After each cut, this part pushes the handles of a nail nipper open again. It works between two facing round seats, 6 mm in diameter and 1.5 mm deep, in handles only 8 mm thick there. Measured along the line between them, the seat floors are 33 mm apart with the tool open and 26.4 mm shut, when each seat has also tilted 11.6°. The space between is at least 14 mm wide at its middle. The push should be 3 to 5 N open, so that the part never rattles loose, and at most 20 N shut, so that it doesn't tire the hand. It should last 100,000 full strokes, through oil, washing and steam at 134 °C. One goes into each of 20,000 tools a year.

Narrow seats that tilt would let a slim coil spring bow sideways. A barrel shape is stout in the middle, about 9.4 mm across, and under 5 mm at the ends, so it fits the seats and stays upright.

It is one V-shaped strip of hard stainless 301, 0.3 mm thick, wound with its point outermost. Each arm makes five turns and tapers from 6.5 to 4.5 mm. The turns stand 0.15 mm apart and slide into one another. The outer turn, 18.8 mm wide, sets the solid length, well under the 26.4 mm left when shut.

A free length of 35 mm gives 2 mm of preload open. The rate is estimated at 1.9 N/mm, hence about 4 N open and 16 N shut, to be tested. The arms part in a round root of 3 mm radius, because a sharp one would start cracks. Fatigue life is the weak point and needs a test.

The part in FreeCAD (millimetres):

```python
"""Barrel spring. One V-shaped strip, wound about y with its point outermost; drawn at its free length."""

import FreeCAD as App
import Part
from FreeCAD import Vector

SEAT_Y = 16.5
STRIP_T, COIL_R, COIL_STEP = 0.3, 4.8, 0.45
COIL_PRELOAD = 1  # its free length reaches so far into each seat's floor: 4 N with the handles open
COIL_END, TIP_W = SEAT_Y + COIL_PRELOAD, 4.5  # the arms taper with the radius of their turns
COIL = [(0, 1.2, 0), (1, 8.5, 0), (1.25, 9.4, 6.5), (5.5, COIL_END, TIP_W), (6.25, COIL_END, TIP_W)]
CROTCH_TURN, CROTCH_R = 1.125, 3  # round root between the two arms, under the strip's point
COIL_START = 25  # degrees from the top


def coil_plane(turn):
    """Across the strip after so many turns: x outward from its outer face, y along the spring."""
    rotation = App.Rotation(Vector(0, 1, 0), -90 - COIL_START - 360 * turn)
    origin = rotation.multVec(Vector(COIL_R - COIL_STEP * turn, 0, 0))
    return App.Placement(origin, rotation)


def wound(start, end, side=0):
    """The strip between two rows of the coil: whole, or its arm on one side."""
    count = round(16 * (end[0] - start[0]))
    sections = []
    for k in range(count + 1):
        turn, half, arm = (a + (b - a) * k / count for a, b in zip(start, end))
        plane = coil_plane(turn)
        middle = side * (half - arm / 2)
        width = arm if side else 2 * half
        y0, y1 = middle - width / 2, middle + width / 2
        corners = [(-STRIP_T, y0), (0, y0), (0, y1), (-STRIP_T, y1), (-STRIP_T, y0)]
        sections.append(Part.makePolygon([plane.multVec(Vector(x, y, 0)) for x, y in corners]))
    return Part.makeLoft(sections, True, False, False, 8)


point, wrap, fork, seat, end = COIL
spring = wound(wrap, fork)
for side in (1, -1):
    spring = spring.fuse(wound(fork, seat, side)).fuse(wound(seat, end, side))
crotch = Part.makeCylinder(CROTCH_R, 2 * COIL_R, Vector(-COIL_R, 0, CROTCH_R), Vector(1, 0, 0))
crotch.Placement = coil_plane(CROTCH_TURN)
spring = spring.cut(crotch).fuse(wound(point, wrap))

result = spring
Part.show(result)
```
